An optical table stands on four welded legs. This part joins two of them low down along the table's long side, and carries the transport casters.

- Leg faces: 790 mm apart, flat, 200 mm wide, of 6 mm steel. Inside each leg an 8 mm diaphragm is welded against this wall, its upper face level with the part's top. The joint must be rigid.
- Casters: M12 threaded stems enter from below, 305 mm either side of mid-length. A steel plate 8 mm thick, 62 mm along the part and 85 mm across it, is welded underneath at each place.
- Load: the empty stand, 150 kg, may roll on two casters, so 740 N acts upwards at a point 90 mm from a leg.
- On the rear one, an earth stud with a 13 mm flange and a small clip stud are welded to the outer side, which must be flat there.
- Indoors; no rust may shed.
- 600 a year.

The part has to hold two legs square and take a modest caster load. I use S235 rectangular tube, 40 × 60 × 4 mm, set upright, sawn square to 790 mm and MIG welded between the legs.

The caster load gives at most 740 N × 90 mm = 67 N m at the leg, and on a section modulus of some 10 700 mm³ that is about 6 N/mm². Strength is not the issue; the closed section is there for stiffness, and the diaphragms stiffen the leg walls behind it, which would otherwise flex under so narrow a tube. Its 40 mm width leaves 22 mm of caster plate on each side for the weld bead, and the 60 mm side has a flat for the earth stud.

The M12 holes, 305 mm from the middle, are drilled and tapped through plate and tube wall together after welding. The threads then line up, and the stem gets 12 mm of thread. The legs close both ends of the tube, so a 6 mm hole in the underside vents it during welding. Powder coat keeps off rust.

The model, in CadQuery:

```python
"""Lower rail."""

import cadquery as cq

LEG = 200
LEG_X = 495
RAIL_W = 40
RAIL_H = 60
RAIL_T = 4
RAIL_R = 6
TAB_X = 305
M12 = 12
VENT = 6
LONG_RAIL = 2 * LEG_X - LEG


def tube(w, h, wall, radius, length):
    outer = cq.Workplane("XY").box(length, w, h).edges("|X").fillet(radius)
    inner = (
        cq.Workplane("XY")
        .box(length, w - 2 * wall, h - 2 * wall)
        .edges("|X")
        .fillet(radius - wall)
    )
    return outer.cut(inner)


length = LONG_RAIL
tapped = (-TAB_X, TAB_X)

holes = (
    cq.Workplane("XY")
    .circle(VENT / 2)
    .pushPoints([(x, 0) for x in tapped])
    .circle(M12 / 2)
    .extrude(-RAIL_H)
)

result = tube(RAIL_W, RAIL_H, RAIL_T, RAIL_R, length).cut(holes)
```
